A load wheel of 300 mm diameter at the front left of a warehouse truck needs a cover that joins two upright plates 255 mm apart and carries a draw-wire encoder. Measured from the axle's centre, the plates' edges run level at 280 above it from the front wall, 475 behind, to 105 behind, then slope to 155 above at 170 ahead, and drop to 115 below (from 345 behind to the front wall the outboard plate has no edge here, but rises on as the truck's side); the encoder's four M6 screws sit 182 and 210 behind the axle, 37.5 outboard and 72.5 inboard of the wheel's middle plane, under a 6 mm flange. A fitter may step on it with 1 kN, the hall is dry and dusty, and 20 are made a year.

One strip of 8 mm S235, laser-cut and folded twice, makes the roof, slope and nose. A single piece needs no cross welds at the corners. It lies between the two plates, flush with their edges, and is welded along both.

The bends have an outside radius of 18, which leaves 10 inside, a little more than the thickness. The nose's inner face stands 162 ahead of the axle, so the tyre clears it by 12.

The fitter's 1 kN on a strip 100 wide and 255 long gives about 30 MPa. The 8 mm is also enough to tap M6 directly: an M6 × 12 screw passes the 6 mm flange and holds in 6 mm of thread, without a nut above the turning wheel.

The part in CadQuery (millimetres):

```python
"""Left pod top, the wheel's cover. x runs to the rear and z up from the floor; the axle is at x = -345, z = 150. y = 0 is the wheel's middle plane, and -y is outboard."""

import math
import cadquery as cq


def grid(us, vs):
    return [(u, v) for u in us for v in vs]


def both(v):
    return (-v, v)


HALF, SIDE_T = 750, 15  # half the truck's width, and the thickness of the two plates
INSIDE = HALF - SIDE_T
SILL = 35
NOSE_X, NOSE_Z, KNEE_X, POD_Z, POD_IN, POD_T, POD_R = -515, 305, -240, 430, 465, 8, 18
WALL_X = 130
POD_GLAND = (-120, 585)
POD_GAP = INSIDE - POD_IN - SIDE_T
WHEEL_Y = INSIDE - POD_GAP / 2
ENCODER_AT = (-215, -590)


def bend(*corners):
    """The edges across the sheet at the corners (x, z)."""
    first, second = [cq.selectors.NearestToPointSelector((x, 0, z)) for x, z in corners]
    return first + second


SLOPE = math.atan2(POD_Z - NOSE_Z, KNEE_X - NOSE_X)
KNEE, NOSE = (KNEE_X, POD_Z), (NOSE_X, NOSE_Z)
KNEE_INNER = (KNEE_X + POD_T * math.tan(SLOPE / 2), POD_Z - POD_T)
NOSE_INNER = (NOSE_X + POD_T, NOSE_Z - POD_T * math.tan((math.pi / 2 - SLOPE) / 2))
ENCODER_FEET = grid((52, 80), both(55))
encoder = True

# the bent sheet
top = (
    cq.Workplane("XZ")
    .polyline([
        (WALL_X, POD_Z), KNEE, NOSE, (NOSE_X, SILL),
        (NOSE_X + POD_T, SILL), NOSE_INNER, KNEE_INNER, (WALL_X, POD_Z - POD_T),
    ])
    .close()
    .extrude(POD_GAP / 2, both=True)
)
top = top.edges("|Y").edges(bend(KNEE, NOSE)).fillet(POD_R)
top = top.edges("|Y").edges(bend(KNEE_INNER, NOSE_INNER)).fillet(POD_R - POD_T)

if encoder:
    top = (
        top.faces(">Z")
        .workplane(origin=(ENCODER_AT[0], ENCODER_AT[1] + WHEEL_Y, POD_Z))
        .pushPoints(ENCODER_FEET)
        .hole(6, POD_T)
    )
else:
    top = (
        top.faces(">Z")
        .workplane(origin=(POD_GLAND[0], POD_GLAND[1] - WHEEL_Y, POD_Z))
        .hole(16, POD_T)
    )

result = top
```
